- Job: carries the upper run of a car wash's energy chain where no lower run lies beneath it, so that the chain slides level.
- Trough (datum: its floor): 280 mm wide inside, walls of 2.28 mm steel. Bars lie along both walls, three in a row on each.
- Each wall has slots 11 mm long and 6.6 mm high, centred 38.6 mm above the floor. They come in threes, 450 mm apart; the middle slots repeat every 1,135 mm.
- Chain: 276 mm wide. Its underside must run 64 mm above the floor.
- Load: about 10 kg of chain and lines per metre, shared by two bars, sliding at 0.46 m/s.
- Wet with detergent, 5 to 40 °C. Dirt and water must drain along the floor.
- 1,200 a year.

The bar has to be slippery, indifferent to detergent and straight. HDPE flat bar of 15.9 × 50.8 mm does that with a saw cut and three M6 threads.

With 2 mm between chain and wall, the chain still overlaps each bar by almost 14 mm. At 5 kg per metre and bar the pressure is negligible, so wear and straightness set the section. The top stands at 64 mm, which leaves 13 mm under the bar for water and grit.

HDPE grows by about 0.2 mm per metre and kelvin. The bar is therefore 1,129 mm long on a pitch of 1,135 mm: the 6 mm gap takes about 26 K of warming, enough for 40 °C if the bars are fitted at 15 °C or more. The threads sit at the middle and 450 mm to each side, and the wall's slots let their screws move. The threads go right through the thickness, so the bar fits either wall.

CAD program (CadQuery, mm):

```python
"""Glide bar. Ahead of the fixed end the chain's upper run slides on these, level with the top of the lower run.
The origin is the bar's middle, 38.6 above the trough's floor; x runs along the trough, and z up."""

import cadquery as cq

TROUGH_L = 2270
GLIDE_W = 15.875
GLIDE_H = 50.8
GLIDE_PITCH = TROUGH_L / 2
GLIDE_GAP = 6
GLIDE_SCREWS = (-450, 0, 450)

bar = (
    cq.Workplane("XY")
    .box(GLIDE_PITCH - GLIDE_GAP, GLIDE_W, GLIDE_H)
    .faces("<Y")
    .workplane(origin=(0, 0, 0))
    .pushPoints([(x, 0) for x in GLIDE_SCREWS])
    .hole(6)
)

result = bar
```
